- Centre piece of a universal joint at the end of a large screw actuator. Two forks hang on it by pins at right angles, whose axes meet in its centre.
- Four needle bearings are pressed in, one for each pin: 47 mm outside, 20 mm deep, for a 40 mm pin. Each has a collar, 60 mm across and 3 mm thick, that lies on the outer face.
- The forks' inner faces are 49 mm from the centre. End play must stay near 0.06 mm a side.
- The floor of the closest fork is 46 mm from the centre.
- Load along the actuator: 21 kN in work, 85 kN when it hits its end stop, shared by the two pins of a fork.
- 36 a year.

Play in this joint is felt as a knock at every reversal, so the bores matter most. Each opposite pair is bored in line through a milled block.

The outer faces lie 49 - 3 - 0.06 = 45.94 mm from the centre, which leaves the wanted play beside each collar. Bores of 46.98 mm grip the bearings.

Each face is 64 mm square, so the 60 mm collar rests on metal all round. That makes the block 64 mm thick and 91.9 mm across, with the four corners between the faces cut off. With the joint straight, it clears the closest fork's floor by 14 mm.

Only 8.5 mm of wall is left above and below a bearing. In an end stop one bearing takes 42.5 kN, and shear through that wall is 42,500 / (2 x 8.5 x 20) = 125 MPa. Aluminium such as 6061-T6 yields at about 160 MPa in shear and would leave little margin, so I use 42CrMo4.

The part in build123d (millimetres):

```python
"""Ram cross."""

from math import ceil, cos, pi, radians, sin
from build123d import *

UP = Vector(0, 0, 1)
X, Y = Vector(1, 0, 0), Vector(0, 1, 0)
SIDES = (-1, 1)
CENTRE = [(0, 0)]


def grid(x, y, x0=0, y0=0):
    """The four corners of a rectangle, x and y either side of its centre."""
    return [(x0 + i * x, y0 + j * y) for i, j in ((-1, -1), (1, -1), (1, 1), (-1, 1))]


def ring(d, count, start=0, x0=0):
    """Places evenly spaced on a pitch circle."""
    return [(x0 + d / 2 * cos(radians(start + 360 * k / count)), d / 2 * sin(radians(start + 360 * k / count))) for k in range(count)]


LEAD_IN = 0.5  # chamfer on bores and spigots
NEEDLE_FITS = {"journal": -0.005, "seat": -0.02, "needles": 0.025}  # h5, N6, and the circle inside the needles of a cup that is pressed in
SPIGOT = 6


class Actuator:
    """Heights along an actuator, from the pivot at its motor end, worked out from its sizes."""

    thrust_t, plug_head, wiper_t, wiper_land, overrun = 3, 15, 7, 5, 2
    gap_play = 0.06  # beside each thrust washer; the widths of fork, cross and washers scatter by less
    bumper_l, crush = 4, 0.75  # a rubber face takes slow touches; the buffer behind it crushes by this share of its length
    seat_l = 22  # the rod sits so deep in the piston, and the plug in the rod
    belt_pitch, belt_t, pitch_line = 8, 2.5, 0.686  # HTD 8M
    socket, socket_in, socket_h, plug_h, plug_l = (23, 1), 32, 12, 34, 50  # M23 x 1
    tip_washer_t = 6
    belt_set, jack, jack_l = 2, 6, 25  # a jack screw shifts the motor so far each way to tension the belt
    switch, switch_l = 12, 40  # M12 x 1

    def __init_subclass__(cls):
        cls.cross = cls.gap - cls.thrust_t - cls.gap_play
        cls.cap_holes = ring(cls.cap_circle, cls.cap_screws, 90)
        cls.motor_holes = ring(cls.motor_circle, 4, 45)
        cls.ties = grid(cls.tie_half, cls.tie_half)
        cls.tie_thread = cls.case_screw_l - cls.floor + 3
        cls.case_z = cls.reach + cls.lid
        cls.block_z = cls.case_z + cls.case
        cls.barrel_z = cls.block_z + cls.block_l
        cls.nose_z = cls.front - cls.nose_l
        cls.barrel_l = cls.nose_z - cls.barrel_z
        cls.bearing_z = cls.block_z + SPIGOT
        cls.collar = cls.floor + cls.pulley_gap
        cls.pulley_z = cls.block_z - cls.collar - cls.pulley_w
        cls.pulley, cls.motor_pulley = (n * cls.belt_pitch / pi - 2 * cls.pitch_line for n in (cls.teeth, cls.motor_teeth))
        cls.ratio = cls.teeth / cls.motor_teeth
        cls.belt_l = round(2 * cls.centres + (cls.teeth + cls.motor_teeth) * cls.belt_pitch / 2 + (cls.pulley - cls.motor_pulley) ** 2 / (4 * cls.centres))
        end_room = cls.buffer_l + cls.bumper_l + cls.overrun
        cls.give = ceil(cls.overrun + cls.bumper_l / 2 + cls.crush * cls.buffer_l)  # the rod runs free so far beyond each end of its stroke
        cls.bush_z = cls.front - cls.wiper_t - cls.wiper_land - cls.bush_l
        cls.nut_z = cls.barrel_z + SPIGOT + end_room - cls.stroke[0]
        cls.piston_z = cls.nut_z + cls.nut_flange
        cls.rod_z = cls.bush_z - end_room - cls.stroke[1]
        cls.piston_l = cls.rod_z - cls.piston_z
        cls.nut_seat = cls.piston_l - cls.seat_l - cls.air_ring
        cls.band_z = 3
        cls.neck_z = cls.band_w + 2 * cls.band_z
        cls.plug_z = cls.length - cls.reach - cls.rod_plate - cls.plug_head
        cls.rod_l = cls.plug_z - cls.rod_z
        cls.tip_z = cls.piston_z + cls.stroke[1] + cls.nut_l + cls.give + cls.overrun
        cls.tip_seat = cls.tip_z + 2
        cls.switches = (cls.nut_z + cls.stroke[0] + cls.switch_early - cls.barrel_z, cls.rod_z + cls.stroke[1] - cls.switch_early - cls.barrel_z)


class Ram(Actuator):
    name = "Ram"
    length, stroke, front, rod_plate = 3100, (-760, 760), 2140, 10  # 1640 with what the buffers give; the base's travel takes 750 each way
    reach, throat, gap, cheek, ear = 114, 86, 49, 24, 44  # fork
    pilot, pilot_l, fork_screw, fork_screw_l, fork_holes = 24, 15, 12, 35, grid(20, 20)
    pin, cup, cup_l, thrust = 40, 47, 20, 60  # needle bearings
    cap, cap_t, cap_circle, cap_screw, cap_screws, cap_screw_l = 76, 8, 62, 6, 8, 20
    lid, case, floor, width, back, pocket, centres, peep = 20, 116, 30, 200, 100, 136, 199, 40
    lid_screw, lid_screw_l, lid_holes = 10, 30, [(x, s * 84) for x in (-70, 70, 250) for s in SIDES]
    block, block_l, nose, nose_l, nose_corner = 200, 55, 140, 110, 10
    tie, tie_half, tie_l, case_screw_l = 12, 54, 1870, 50
    barrel, bore, rod, rod_bore, plug_thread = 130, 118, 90, 76, 18
    rod_seat, rod_pin, rod_pin_l, neck = rod, 10, 16, 112.5
    screw, lead, nut, nut_l, nut_flange = 50, 60, 75, 95, 16  # two-start ball screw; the long lead keeps it under its whirling speed
    nut_screw, nut_screw_l, nut_holes = 8, 20, ring(97, 6)
    journal, bearing, bearing_w, race, shoulder, locknut, locknut_w = 40, 75, 34, 58, 66, 56, 22
    shaft, key, key_h, key_l, end_screw, end_screw_l = 35, 10, 8, 45, 10, 25  # DIN 6885
    teeth, motor_teeth, belt_w, pulley_w, pulley_gap = 48, 32, 50, 58, 10
    taper_size, taper_d, taper_l = 1615, 57, 38  # taper bush, holds 485 N m of which 225 are asked
    band_w, bush_l, wiper, switch_early = 30, 40, 100, 5  # band and bush stay 160 apart, and bear 1.2 MPa of the ram's own weight
    buffer_l, buffer_bore, buffer_kn = 74, 96, 85  # takes 4.7 kJ, at 4 g; a runaway at full speed brings 4.1, its turning parts included
    tip_bearing, tip_bore, tip_d, tip_w, tip_l, tip_screw, tip_screw_l = 6205, 25, 52, 15, 28, 10, 25
    tip_play = 0.06  # comes off the tip bush: a sliding fit in the rod's honed bore, which supports the long screw's end
    vent, vents, air_ring, tip_vent, tip_vents = 7.5, ring(101, 6, 90), 8, 7, ring(64, 6, 20)
    motor, motor_l, flange_t, motor_spigot, motor_circle, motor_screw, motor_screw_l = 180, 440, 18, 114.3, 200, 12, 35
    encoder, encoder_l, power_socket, socket_span = 100, 30, (58, 2), 50  # M58 x 2
    rod_screw_l, switch_lead, plug_run = 40, (-66, -36), 416
    rated, peak, brake, rpm = 50, 150, 50, 3000  # the motor's N m; 12 m/s2 with the payload takes 12 kN and 124 N m


HIGH = (Align.CENTER, Align.CENTER, Align.MAX)


def side(way, distance, z=0):
    """The upright face that looks toward way; its own y is the piece's z."""
    return Plane(way * distance + UP * z, x_dir=UP.cross(way), z_dir=way)


def spots(plane, places, under=False):
    """Places on a face, with z out of it; under: on a face that looks the other way."""
    return [plane.location * Pos(x, y) * Rot(180 * under, 0, 0) for x, y in places]


def holes(where, d, depth, lead=0):
    with Locations(*where):
        Cylinder(d / 2, depth, align=HIGH, mode=Mode.SUBTRACT)
        if lead:
            Cone(d / 2, d / 2 + lead, lead, align=HIGH, mode=Mode.SUBTRACT)


def octagon(width, corner, plane=Plane.XY):
    with BuildSketch(plane) as sketch:
        Rectangle(width, width)
        chamfer(sketch.vertices(), corner)
    return sketch.sketch


a = Ram

face = a.thrust + 4
with BuildPart() as part:
    extrude(octagon(2 * a.cross, a.cross - face / 2), face / 2, both=True)
    for way in (X, Y, -X, -Y):
        holes(spots(side(way, a.cross), CENTRE), a.cup + NEEDLE_FITS["seat"], a.cross, LEAD_IN)

result = part.part
```
